A micro servo needs a gear housing that also mounts it. The datum is the output axis at the cover's lower edge, which lies on the car's plate; x runs towards the motor. Two 2 mm screws hold it, 28.5 mm apart about x = 5.5. The case below is 23.2 x 12.2 mm, with a 21.1 x 10.1 mm spigot 0.5 high and four 1.2 mm screws on a 20.4 x 9.4 mm grid, rising 3.15. On the output axis turn wheels of 10.05 mm (up to 2.5) and 9.84 mm (5.0 to 8.9), then a 4.85 mm journal from 9.0. At x = 6 are a 9.75 mm wheel up to 4.7, a 3.76 mm pinion up to 9.05 and a 1 mm pin up to 10.5. A lug on the output, radius 3.45 to 4.8, 36° wide about -x, up to 10.0, must stop 95° each way with 33 N. The journal takes up to 45 N. An arm sweeps at 12.1. 55 °C, dust; 300,000 yearly.

Everything here opens along the output axis, so the cover is one ABS moulding without slides. The tabs, 33 mm over their ends and 2.2 mm thick, lie on the parting plane; their 2.1 mm holes run out to the ends in 1 mm slots.

The roof follows the gears. It is low over the motor end and rises only round the output wheel and the pinion, as a 12 mm tower with a 6.2 mm lobe. Its top at 11.1 leaves 1 mm under the arm.

The journal runs in a 4.89 mm bore. After its lead-in 1.8 mm of length remains, so 45 N gives 45 / (4.85 x 1.8) = 5.2 MPa, low enough for a plain greased bearing. Round it a track of 226° (2 x 95 + 36) takes the lug, and its ends are the stops.

The pin's upper end has a snug seat 1.5 mm deep. The case screws cut their threads in 0.95 mm holes.

CAD program (FreeCAD, mm):

```python
"""Top cover. The gear housing with tabs, tower and lobe. Its origin is on the lower edge in the middle of the case, so the output axis stands at x = -5.5.
SHOULDER, TOWER_TOP, the ceilings and PIN_Z are heights above the case's base, which is UPPER_SEAM below that edge."""

import math
import FreeCAD as App
import Part
from FreeCAD import Vector

CASE_L, CASE_W, CORNER_R = 23.2, 12.2, 0.5
WALL = 1
DRAFT = 0.6
UPPER_SEAM = 15.7
SHOULDER = 22.5
ROOM_L, ROOM_W = CASE_L - 2 * WALL, CASE_W - 2 * WALL
FINE_LEAD_IN = 0.2  # at the mouths of seats where a bearing is short
SHOULDER_CHAMFER = (1.05, 0.65)
RIM_W, RIM_EDGE_R, RECESS_DEPTH = 0.45, 0.15, 0.2
DIMPLE_X, DIMPLE_D, DIMPLE_DEPTH, PIP_D = 7.6, 1.6, 0.15, 0.6
TAB_SPAN, TAB_T, TAB_EDGE_R = 33, 2.2, 0.2
MOUNT_PITCH, MOUNT_D, MOUNT_SLOT = 28.5, 2.1, 1
TOWER_D, TOWER_TOP, TOWER_EDGE_R = 12, 26.8, 0.25
LOBE_D, LOBE_DISC_D, LOBE_DISC_H = 6.2, 2.5, 0.15
TOWER_ROOM_D, LOBE_ROOM_D = 10.2, 4.2
GEAR_CEILING, TOWER_CEILING, LUG_CEILING = 21.3, 24.8, 25.8
WHEEL_ROOM_D = 10.4
SCREW_INSET = 1.4
SCREW_GRID = (CASE_L - 2 * SCREW_INSET, CASE_W - 2 * SCREW_INSET)
PILOT_D = 0.95
PILOT_DEPTH = 3.8
PILOT_BOSS_R = 1.5
STAGES = [(0.2, 9, 47, 20, 0.5), (0.25, 9, 39, 20, 0.5), (0.3, 9, 31, 25, 0.35), (0.4, 7, 23, 25, 0.3)]
CENTRES = [module * (pinion + wheel) / 2 for module, pinion, wheel, *_ in STAGES]
OUTPUT_X = -(CASE_L - CASE_W) / 2
PIN_X = OUTPUT_X + CENTRES[-1]
PIN_D, PIN_L, PIN_Z, PIN_END_PLAY = 1, 13.8, 12.4, 0.1
JOURNAL_D, JOURNAL_PLAY = 4.85, 0.04
TRAVEL, OVERTRAVEL = 90, 5
LUG_INNER_R = 3.45
LUG_R = 4.8
LUG_ANGLE = 36
LUG_PLAY = 0.12


def lean(height, degrees):
    return height * math.tan(math.radians(degrees))


def drafted(outline, sizes, z, height, angle=DRAFT):
    """A prism that starts at level z and narrows by the draft; a negative height runs down."""
    start = outline(*sizes, 0, z)
    end = outline(*sizes, lean(abs(height), angle), z + height)
    return Part.makeLoft([start, end], True, True)


def lead_in(d, size):
    """The chamfer at the lower mouth of a bore."""
    return Part.makeCone(d / 2 + size, d / 2 - 0.05, size + 0.05)


def arc(x, y, radius, start, end, z):
    """Start, middle and end of an arc round (x, y)."""
    angles = [math.radians(a) for a in (start, (start + end) / 2, end)]
    return [Vector(x + radius * math.cos(a), y + radius * math.sin(a), z) for a in angles]


def closed_wire(parts):
    """A wire through single points and arcs of three points, with straight lines between them."""
    edges = []
    for part, following in zip(parts, parts[1:] + parts[:1]):
        if len(part) == 3:
            edges.append(Part.Arc(*part).toShape())
        if part[-1].distanceToPoint(following[0]) > 1e-6:
            edges.append(Part.LineSegment(part[-1], following[0]).toShape())
    return Part.Wire(edges)


def rounded_rectangle(length, width, radius, inset, z):
    x, y, r = length / 2 - radius, width / 2 - radius, radius - inset
    return closed_wire([
        arc(x, y, r, 0, 90, z),
        arc(-x, y, r, 90, 180, z),
        arc(-x, -y, r, 180, 270, z),
        arc(x, -y, r, 270, 360, z),
    ])


def case_outline(length, inset, z):
    return rounded_rectangle(length, CASE_W, CORNER_R, inset, z)


def case_room(column_r, inset, z):
    """The inside of the case in plan, between walls and columns."""
    x, y = ROOM_L / 2 - inset, ROOM_W / 2 - inset
    cx, cy = SCREW_GRID[0] / 2, SCREW_GRID[1] / 2
    r = column_r + inset
    return closed_wire([
        [Vector(x, cy - r, z)], arc(cx, cy, r, 270, 180, z), [Vector(cx - r, y, z)],
        [Vector(r - cx, y, z)], arc(-cx, cy, r, 0, -90, z), [Vector(-x, cy - r, z)],
        [Vector(-x, r - cy, z)], arc(-cx, -cy, r, 90, 0, z), [Vector(r - cx, -y, z)],
        [Vector(cx - r, -y, z)], arc(cx, -cy, r, 180, 90, z), [Vector(x, r - cy, z)],
    ])


def tower_outline(tower_d, lobe_d, inset, z):
    """Two circles in plan, with fillets where they meet."""
    fillet_r = 0.4
    distance = PIN_X - OUTPUT_X
    to_tower, to_lobe = tower_d / 2 + fillet_r, lobe_d / 2 + fillet_r
    x = (distance**2 + to_tower**2 - to_lobe**2) / (2 * distance)
    y = math.sqrt(to_tower**2 - x**2)
    tower_angle = math.degrees(math.atan2(y, x))
    lobe_angle = math.degrees(math.atan2(y, x - distance))
    return closed_wire([
        arc(OUTPUT_X, 0, tower_d / 2 - inset, tower_angle, 360 - tower_angle, z),
        arc(OUTPUT_X + x, -y, fillet_r + inset, 180 - tower_angle, 180 - lobe_angle, z),
        arc(PIN_X, 0, lobe_d / 2 - inset, -lobe_angle, lobe_angle, z),
        arc(OUTPUT_X + x, y, fillet_r + inset, 180 + lobe_angle, 180 + tower_angle, z),
    ])


def track(inner_r, outer_r, angle, height):
    """A part of a ring, about -x."""
    sector = Part.makeCylinder(outer_r, height, Vector(0, 0, 0), Vector(0, 0, 1), angle)
    sector.rotate(Vector(0, 0, 0), Vector(0, 0, 1), 180 - angle / 2)
    return sector.cut(Part.makeCylinder(inner_r, height))


def edges_at(shape, z):
    return [e for e in shape.Edges if abs(e.CenterOfMass.z - z) < 1e-4]


shoulder, top, ceiling, tower_ceiling, lug_ceiling = (z - UPPER_SEAM for z in (SHOULDER, TOWER_TOP, GEAR_CEILING, TOWER_CEILING, LUG_CEILING))
recess = shoulder - RECESS_DEPTH
chamfer_l, chamfer_h = SHOULDER_CHAMFER

cover = drafted(case_outline, (TAB_SPAN,), 0, TAB_T)
cover = cover.makeFillet(TAB_EDGE_R, edges_at(cover, TAB_T))
cover = cover.fuse(drafted(case_outline, (CASE_L,), 0, shoulder)).removeSplitter()
corner = Part.Face(Part.makePolygon([
    Vector(CASE_L / 2 - chamfer_l, -CASE_W, shoulder),
    Vector(CASE_L / 2, -CASE_W, shoulder - chamfer_h),
    Vector(CASE_L / 2, -CASE_W, shoulder),
    Vector(CASE_L / 2 - chamfer_l, -CASE_W, shoulder),
]))
cover = cover.cut(corner.extrude(Vector(0, 2 * CASE_W, 0)))
cover = cover.makeFillet(RIM_EDGE_R, edges_at(cover, shoulder))

# Label recess, and the dimple with its pip
label = drafted(rounded_rectangle, (CASE_L - chamfer_l - 2 * RIM_W, CASE_W - 2 * RIM_W, CORNER_R / 2), shoulder, -RECESS_DEPTH, 10)
cover = cover.cut(label.translated(Vector(-chamfer_l / 2, 0, 0)))
dimple_base = Vector(DIMPLE_X, 0, recess - DIMPLE_DEPTH)
cover = cover.cut(Part.makeCone(DIMPLE_D / 2 - DIMPLE_DEPTH, DIMPLE_D / 2, DIMPLE_DEPTH, dimple_base))
cover = cover.fuse(Part.makeCone(PIP_D / 2, PIP_D / 2 - DIMPLE_DEPTH / 2, DIMPLE_DEPTH, dimple_base)).removeSplitter()

# Tower and lobe
cover = cover.fuse(drafted(tower_outline, (TOWER_D, LOBE_D), recess, top - recess)).removeSplitter()
cover = cover.makeFillet(TOWER_EDGE_R, edges_at(cover, top))
cover = cover.fuse(Part.makeCylinder(LOBE_DISC_D / 2, LOBE_DISC_H, Vector(PIN_X, 0, top))).removeSplitter()

# Mounting holes, slotted to the ends
slot_l = TAB_SPAN - MOUNT_PITCH
for side in (-1, 1):
    cover = cover.cut(Part.makeCylinder(MOUNT_D / 2, TAB_T, Vector(side * MOUNT_PITCH / 2, 0, 0)))
    cover = cover.cut(Part.makeBox(slot_l, MOUNT_SLOT, TAB_T, Vector(side * TAB_SPAN / 2 - slot_l / 2, -MOUNT_SLOT / 2, 0)))

# Room for the gears
cover = cover.cut(drafted(case_room, (PILOT_BOSS_R,), 0, ceiling))
for x in (PIN_X, OUTPUT_X):
    cover = cover.cut(Part.makeCone(WHEEL_ROOM_D / 2, WHEEL_ROOM_D / 2 - lean(ceiling, DRAFT), ceiling, Vector(x, 0, 0)))
cover = cover.cut(drafted(tower_outline, (TOWER_ROOM_D, LOBE_ROOM_D), ceiling, tower_ceiling - ceiling))

# Track of the stop lug round the output's bearing; its ends are the stops
lug_track = track(LUG_INNER_R - LUG_PLAY, LUG_R + LUG_PLAY, 2 * (TRAVEL + OVERTRAVEL) + LUG_ANGLE, lug_ceiling - tower_ceiling)
cover = cover.cut(lug_track.translated(Vector(OUTPUT_X, 0, tower_ceiling)))

# The output's bearing runs through the whole top of the tower
bearing_base = Vector(OUTPUT_X, 0, tower_ceiling)
cover = cover.cut(Part.makeCylinder((JOURNAL_D + JOURNAL_PLAY) / 2, top - tower_ceiling, bearing_base))
cover = cover.cut(lead_in(JOURNAL_D + JOURNAL_PLAY, FINE_LEAD_IN).translated(bearing_base))

# Upper seat of the gear pin
pin_base = Vector(PIN_X, 0, tower_ceiling)
cover = cover.cut(lead_in(PIN_D, FINE_LEAD_IN).translated(pin_base))
cover = cover.cut(Part.makeCylinder(PIN_D / 2, PIN_Z + PIN_L + PIN_END_PLAY - TOWER_CEILING, pin_base))

for x in (-SCREW_GRID[0] / 2, SCREW_GRID[0] / 2):
    for y in (-SCREW_GRID[1] / 2, SCREW_GRID[1] / 2):
        cover = cover.cut(Part.makeCylinder(PILOT_D / 2, PILOT_DEPTH, Vector(x, y, 0)))

result = cover.removeSplitter()
Part.show(result)
```
